Hoses reach a travelling carriage from a cable chain on the far side of a fixed beam. This bracket carries them round. x runs along the travel from the beam's front end, with the carriage stopped at that end, y to the rear from the beam's front face, z up from the rail's centre.

- Carriage's rear face, y −31: M4 at x −5 and 39, 3 mm pins at x 3 and 31, all at z −68.5.
- To pass: beam and chain tray, y 0 to 130, nothing lower than z −31.5.
- Chain end: seats facing forward at y 134, M4 screws from behind at x 103, z 0 and 18.
- Hose clamp behind: M4 studs at x 56, z −9.5 and 27.5.
- Two air throttles, 8 mm thick, one at x 23, y 65, the other at x 11, y 95, reachable from the front end. Each has two M3 holes, 14 mm apart along y and 7.5 mm from its centre toward that end.
- From the clamp, a 4 mm hose and two 3 mm leads run down behind, then turn forward under the beam at x 21 to 33, z −46.
- Load: a 100 N tug along x at the clamp.

The way round is a foot, a web under the beam and an upright behind it, so two bends in one sheet do it. I laser cut 4 mm 5052, which bends without cracking, and drill and tap it afterwards.

The web's top is at z −50. One throttle sits on it and the other hangs under it, so both needles can be reached side by side, and the upper one's studs still end 4.5 mm below the lowest thing to pass.

The foot and most of the web are 60 mm wide, to match the screws. Behind, the sheet narrows to 32 mm, to let the hose and the two leads by, and then opens into a flag for the clamp and the chain.

The tug acts 173 mm behind the foot, which puts about 390 N on each of its two screws, 44 mm apart. They sit 16 mm below the web, so the foot bends to roughly 80 MPa. Pins place the bracket while its two screws go in. The clamp's studs screw into tapped holes; the throttles' studs are pressed in.

The model, in CadQuery:

```python
"""Hose bracket."""

import math
import cadquery as cq

LEAD_IN = 0.4
CLEAR = {3: 3.4, 4: 4.5, 5: 5.5, 6: 6.6}
BEAM_T = 15
BEAM_H = 63
BEAM_R = 3
PEG_HOLE = 3.3
WAY_R = 6
RAIL_SEAT = 2
RUNNER_H = 33
CARRIAGE_BACK = RAIL_SEAT - RUNNER_H
LIFT_X = 17
LEG_W = 60
ARM_END = 151
FITTING_D = 8
CHAIN_PITCH = 25
CHAIN_FOOT = 10.5
CHAIN_HOLES_AT = 23
CHAIN_HOLES = (-9, 9)
BEND_LINKS = 6
LINK_TURN = 180 / BEND_LINKS
CHAIN_R = CHAIN_PITCH / 2 / math.sin(math.radians(LINK_TURN / 2))
TRAY_T = 1.5
CHAIN_Z, CHAIN_MOVING_X, CHAIN_FIXED_Y = 9, 80, BEAM_T + TRAY_T + CHAIN_FOOT
CHAIN_MOVING_Y = CHAIN_FIXED_Y + 2 * CHAIN_R
MOVING_END_SCREWS = [(CHAIN_MOVING_X + CHAIN_HOLES_AT, CHAIN_Z + z) for z in CHAIN_HOLES]
BRACKET_T, BRACKET_BEND, BRACKET_FOOT, BRACKET_WEB, BRACKET_NECK, BRACKET_FLARE, BRACKET_CORNER, BRACKET_END = 4, 4, -75, -54, 32, (88, 116), 20, 115
BRACKET_LEFT, BRACKET_RIGHT, BRACKET_BACK = LIFT_X - LEG_W / 2, LIFT_X + LEG_W / 2, CHAIN_MOVING_Y + CHAIN_FOOT + BRACKET_T
BRACKET_SCREWS, BRACKET_PINS = [[(LIFT_X + side * x, -68.5) for side in (-1, 1)] for x in (22, 14)]
CLAMP_H = 45
CLAMP_T = 6
CLAMP_STUDS = (-18.5, 18.5)
MOVING_CLAMP_X = 56
LANES = {"sensor": (12.5, 3), "raise": (8, 4), "vacuum": (2, 6), "lower": (-4, 4), "is up": (-8.5, 3), "is down": (-12.5, 3)}  # place in the ribbon, diameter
RISERS = {name: (LIFT_X + LANES["vacuum"][0] - lane, BRACKET_BACK + CLAMP_T) for name, (lane, _) in LANES.items()}  # where each runs down behind the bracket
OVER_WEB, UNDER_WEB = BRACKET_WEB + BRACKET_T + FITTING_D / 2, BRACKET_WEB - FITTING_D / 2
THROTTLE_HOLES = [(-7.5, -7), (-7.5, 7)]
THROTTLES = {"lower": (RISERS["lower"][0], 65, OVER_WEB), "raise": (RISERS["raise"][0], 95, UNDER_WEB)}  # both needles face the beam's front end
MOVING_CLAMP_STUDS = [(MOVING_CLAMP_X, CHAIN_Z + z) for z in CLAMP_STUDS]


def prism(plane, reach, *corners):
    """A prism reaching both ways from a plane, through corners (u, v), or (u, v, radius) where one is rounded."""
    plane = cq.Plane.named(plane)
    body = (
        cq.Workplane(plane)
        .workplane(offset=-reach)
        .polyline([c[:2] for c in corners])
        .close()
        .extrude(2 * reach)
    )
    for u, v, radius in (c for c in corners if len(c) == 3):
        corner = plane.toWorldCoords((u, v, 0)).toTuple()
        body = body.edges(cq.selectors.NearestToPointSelector(corner)).fillet(radius)
    return body


def bracket_flag():
    """Corners (x, z) of the hose bracket's upright, from the left of its neck round the flag that takes clamp and chain."""
    top, bottom = CHAIN_Z + CLAMP_H / 2, CHAIN_Z - CLAMP_H / 2
    return [(BRACKET_LEFT, top - BRACKET_CORNER, WAY_R), (BRACKET_LEFT + BRACKET_CORNER, top, WAY_R), (BRACKET_END, top, BEAM_R),
            (BRACKET_END, bottom, BEAM_R), (BRACKET_LEFT + BRACKET_NECK, bottom, WAY_R)]


inner, outer, web = BRACKET_BEND, BRACKET_BEND + BRACKET_T, BRACKET_WEB + BRACKET_T
neck, foot, upright = BRACKET_LEFT + BRACKET_NECK, CARRIAGE_BACK + BRACKET_T, BRACKET_BACK - BRACKET_T

piece = prism(
    "YZ", ARM_END,
    (CARRIAGE_BACK, BRACKET_FOOT), (foot, BRACKET_FOOT), (foot, BRACKET_WEB, inner), (BRACKET_BACK, BRACKET_WEB, outer),
    (BRACKET_BACK, BEAM_H), (upright, BEAM_H), (upright, web, inner), (CARRIAGE_BACK, web, outer),
)
piece = piece.intersect(prism(
    "XZ", 2 * BRACKET_BACK,
    (BRACKET_LEFT, BRACKET_FOOT, BEAM_R), *bracket_flag(), (neck, web), (BRACKET_RIGHT, web), (BRACKET_RIGHT, BRACKET_FOOT, BEAM_R),
))
piece = piece.cut(
    cq.Workplane("XY", origin=(0, 0, web))
    .polyline([*zip((BRACKET_RIGHT, neck), BRACKET_FLARE), (neck, BRACKET_BACK), (BRACKET_RIGHT, BRACKET_BACK)])
    .close()
    .extrude(-BRACKET_T)
)
for places, y, d in ((BRACKET_SCREWS, foot, CLEAR[4]), (MOVING_END_SCREWS, BRACKET_BACK, CLEAR[4]), (MOVING_CLAMP_STUDS, BRACKET_BACK, 4)):
    piece = piece.cut(cq.Workplane("XZ", origin=(0, y, 0)).pushPoints(places).circle(d / 2).extrude(BRACKET_T))
piece = (
    piece.copyWorkplane(cq.Workplane("XZ", origin=(0, CARRIAGE_BACK, 0)))
    .pushPoints(BRACKET_PINS)
    .cskHole(PEG_HOLE, PEG_HOLE + 2 * LEAD_IN, 90, depth=BRACKET_T)
)
piece = piece.cut(
    cq.Workplane("XY", origin=(0, 0, web))
    .pushPoints([(x + dx, y + dy) for x, y, _ in THROTTLES.values() for dx, dy in THROTTLE_HOLES])
    .circle(1.5)
    .extrude(-BRACKET_T)
)

result = piece
```
